The lifting arm of a small teaching robot has two parallel side members that carry a gripper. This is one of them; both are to be the same part. Datum: the shoulder's axis, with x along the arm and y towards its upper edge.

- The shoulder's shaft, 5.95 mm, passes through at the origin.
- Torque enters through a hub on the outer face, by two 2.98 mm shanks at 10 mm radius, at 115 and 295 degrees.
- The gripper is fixed by two 3.98 mm dowels at (83.2, −4.8) and (70.3, −6.3). Its angle must not shift.
- The inner face is 35.3 mm from the arm's middle plane; a fixed wall ends at 31.2 mm.
- Stops meet straight edges 18.5 mm above and below the x axis: the lower edge at x = 24, the upper at x = 28, with up to 100 N.
- Torque up to 2.4 N m, if one member takes it all.
- Indoor use; 100 a year.

Two flat plates with nothing folded let one part serve on either side. I cut them from 1.2 mm DC01 by laser and powder-coat them.

The stops fix the depth near the shoulder at 37 mm, and this makes the plate very strong in its plane: 2,400 N mm over 1.2 × 37² / 6 = 274 mm³ is 9 MPa. The holes matter more. The hub's two shanks are 20 mm apart, so each carries 120 N, or 33 MPa on the 1.2 mm edge.

Play in these holes would show as droop at the gripper, so both pairs are drilled and reamed in one jig, to 3 and 4 mm. This is done after coating: 0.06 mm of powder on the wall would close them to 2.88 and 3.88 mm, and neither shanks nor dowels would enter. The shaft's hole is an easy 6.2 mm, because the hub locates the plate.

The shoulder end is a half circle of 18.5 mm radius. Towards the wrist the lower edge rises and the end slopes, which trims the corners but leaves at least 3.3 mm of steel round the dowel holes. One spare 3.4 mm hole sits above them.

The model, in CadQuery:

```python
"""Arm plate."""

import cadquery as cq

SHEET = 1.2  # thickness
M3_CLEAR = 3.4
WALL_CORNER = 2
ARM_W = 37
ARM_KNEE, ARM_TIP, ARM_CHIN, ARM_SPARE = 81, (92, -7), 63, (78, 8.5)
LOBE_AT = 10
LOBE_ANGLE = 115
FITTED_HOLE = 3
WRIST_AT, WRIST_ANGLE = (77.5, -11.5), 83
SPACER_BORE = 6.2
BOLT_X = -6
BOLT_Z = 6.5
DOWEL_HOLE = 4

half = ARM_W / 2
plate = (
    cq.Workplane("XY")
    .moveTo(0, -half)
    .lineTo(ARM_CHIN, -half)
    .lineTo(*ARM_TIP)
    .lineTo(ARM_KNEE, half)
    .lineTo(0, half)
    .threePointArc((-half, 0), (0, -half))
    .close()
    .extrude(SHEET)
    .edges("|Z")
    .filter(lambda e: e.Center().x > half)
    .fillet(WALL_CORNER)
)
plate = (
    plate.faces(">Z")
    .workplane(origin=(0, 0, 0))
    .hole(SPACER_BORE)
    .polarArray(LOBE_AT, LOBE_ANGLE, 360, 2)
    .hole(FITTED_HOLE)
    .pushPoints([ARM_SPARE])
    .hole(M3_CLEAR)
    .transformed(rotate=(0, 0, -WRIST_ANGLE), offset=(*WRIST_AT, 0))
    .pushPoints([(BOLT_X, BOLT_Z), (BOLT_X, -BOLT_Z)])
    .hole(DOWEL_HOLE)
)

result = plate
```
